- The fixed part of a drone's outrunner motor: it holds stator and bearings on the motor housing.
- Datum: the housing's flat deck, z = 0, on the rotor's axis.
- Deck: four M3 screws from below on a 32 mm circle, at 45° to the arm; between them, four air slots of 22 x 8 mm, 20.5 mm from the axis.
- Bearings: 16 mm outside, 5 mm wide. One lies at z = -1 to 4 and centres the motor in the deck, the other at z = 15 to 20.
- Stator: 22 mm bore, z = 10 to 20. Its windings hang down to z = 7.5, between 18 and 28 mm from the axis.
- The turning magnet ring, 68 mm outside, starts at z = 9.3. The bell's spokes pass at z = 23, its 10.7 mm nose rests on the upper bearing.
- Loads: 46 N of lift, 1.25 N·m of torque.
- Air comes up the slots and in round the edge. Rain that enters there must not run down the slots.
- 24,000 a year.

Both bearings and the stator must share one axis, so one piece carries them all. I die-cast it in A380, which also leads the stator's heat away, then turn the bearing bore and the stator seat and tap the four holes.

A central tube has a 16 mm bore with a lip above the upper bearing. Outside, the stator sits on a 21.96 mm seat against a shoulder at z = 10. The wall between is 3 mm.

The floor is 2 mm thick, with air slots matching the deck's. Pads give the M3 screws 6 mm of thread. At 1.25 N·m each screw holds only about 20 N sideways.

Round the edge, 28 ribs carry a rim that ends at z = 8.5, 0.8 mm under the magnet ring. Air enters between the ribs. A low dam, 27 mm from the axis, keeps water from there off the slots. Ribs lean 2° and slots 3°, so that the casting leaves the die.

The part in build123d (millimetres):

```python
"""Motor foot. Here the deck lies at z = 16, so every height is 16 mm more than in the brief."""

from math import cos, radians, sin, tan
from build123d import *

DECK = 16
FOOT_PCD = 32  # four M3
AIR_SLOT_R, AIR_SLOT = 20.5, (22, 8)
DAM_R, DAM_H = 27, 6  # keeps water that enters the vents away from the air slots
MOTOR_D, VENT_RIBS = 68, 28
VENT_SILL, VENT_HEAD = (31, DECK + 2), (32, DECK + 5)  # radius and height of the vents' inner edges
RIB_DRAFT, SLOT_DRAFT = 2, 3  # of the foot's vent ribs and air slots
STATOR_BORE = 22
STATOR_Z = 26
BEARING_D = 16
BEARING_W = 5
BEARING_Z = (15, 31)
FOOT_TOP = 37


def turned(angle, x, y):
    """The point (x, y), turned about the origin."""
    return (x * cos(radians(angle)) - y * sin(radians(angle)), x * sin(radians(angle)) + y * cos(radians(angle)))


DIAGONALS = (45, 135, 225, 315)
FOOT_HOLES = [turned(a, FOOT_PCD / 2, 0) for a in DIAGONALS]
CUT = Mode.SUBTRACT


def level(z):
    return Plane.XY.offset(z)


def outline(plane, points, radius=0, inset=0):
    """A polygon on a plane, set in and rounded if asked."""
    with BuildSketch(plane) as sketch:
        clockwise = sum(a[0] * b[1] - b[0] * a[1] for a, b in zip(points, points[1:] + points[:1])) < 0
        Polygon(*(points[::-1] if clockwise else points), align=None)
        if inset:
            offset(amount=-inset, kind=Kind.INTERSECTION)
        if radius:
            fillet(sketch.vertices(), radius)
    return sketch.sketch


def circles(plane, d, points=((0, 0),)):
    with BuildSketch(plane) as sketch:
        with Locations(*points):
            Circle(d / 2)
    return sketch.sketch


def air_slots(plane):
    with BuildSketch(plane) as sketch:
        with PolarLocations(AIR_SLOT_R, 4):
            SlotOverall(*AIR_SLOT, rotation=90)
    return sketch.sketch


def pins(plane, d, length, draft, points=((0, 0),)):
    """Drafted bosses or cores that stand on a plane and narrow away from it."""
    with BuildPart() as part:
        with Locations(*[plane.location * Pos(*p) * Rot(180 * (length < 0), 0, 0) for p in points]):
            Cone(d / 2, d / 2 - abs(length) * tan(radians(draft)), abs(length), align=(Align.CENTER, Align.CENTER, Align.MIN))
    return part.part


def spun(points):
    """A round piece about z, from its (radius, z) section."""
    with BuildPart() as part:
        revolve(outline(Plane.XZ, points), Axis.Z)
    return part.part


def foot_well():
    """The room inside the vent ribs; the halves of the die close on its cone."""
    return spun([(0, VENT_SILL[1]), VENT_SILL, VENT_HEAD, (0, VENT_HEAD[1])])


cast = False

r, seat, lip = MOTOR_D / 2 + 0.5, STATOR_BORE / 2 - 0.02, BEARING_Z[1] + BEARING_W
tube = [(11.6, STATOR_Z), (11.3, FOOT_TOP + 0.5), (6.5, FOOT_TOP + 0.5), (6.6, lip), (6.9, lip), (7.7, DECK)] if cast else \
    [(seat, STATOR_Z), (seat, FOOT_TOP), (seat - 0.5, FOOT_TOP + 0.5), (6.5, FOOT_TOP + 0.5), (6.6, lip), (BEARING_D / 2, lip),
     (BEARING_D / 2, DECK + 0.4), (BEARING_D / 2 + 0.4, DECK)]
with BuildPart() as part:
    with BuildSketch(level(VENT_HEAD[1])):
        with PolarLocations(r - 2.5, VENT_RIBS):
            Rectangle(4.8, 2.4)
    extrude(amount=DECK - VENT_HEAD[1], taper=RIB_DRAFT)
    add(foot_well(), mode=CUT)
    add(spun([(r - 3.6, DECK), VENT_SILL, (13, DECK + 2), (12.3, DECK + 3), (12.1, STATOR_Z), *tube]))
    add(spun([VENT_HEAD, (r, VENT_HEAD[1]), (r - 0.05, DECK + 7), (r - 0.3, DECK + 8.5), (r - 2.3, DECK + 8.5)]))
    add(pins(level(DECK + 2), 8.4, 4, 3, FOOT_HOLES))
    add(spun([(DAM_R - 0.8, DECK + 2), (DAM_R + 0.8, DECK + 2), (DAM_R + 0.55, DECK + DAM_H), (DAM_R - 0.55, DECK + DAM_H)]))
    extrude(air_slots(level(DECK)), 2, taper=SLOT_DRAFT, mode=CUT)
    if not cast:
        extrude(circles(level(DECK), 3, FOOT_HOLES), 6, mode=CUT)

result = part.part
```
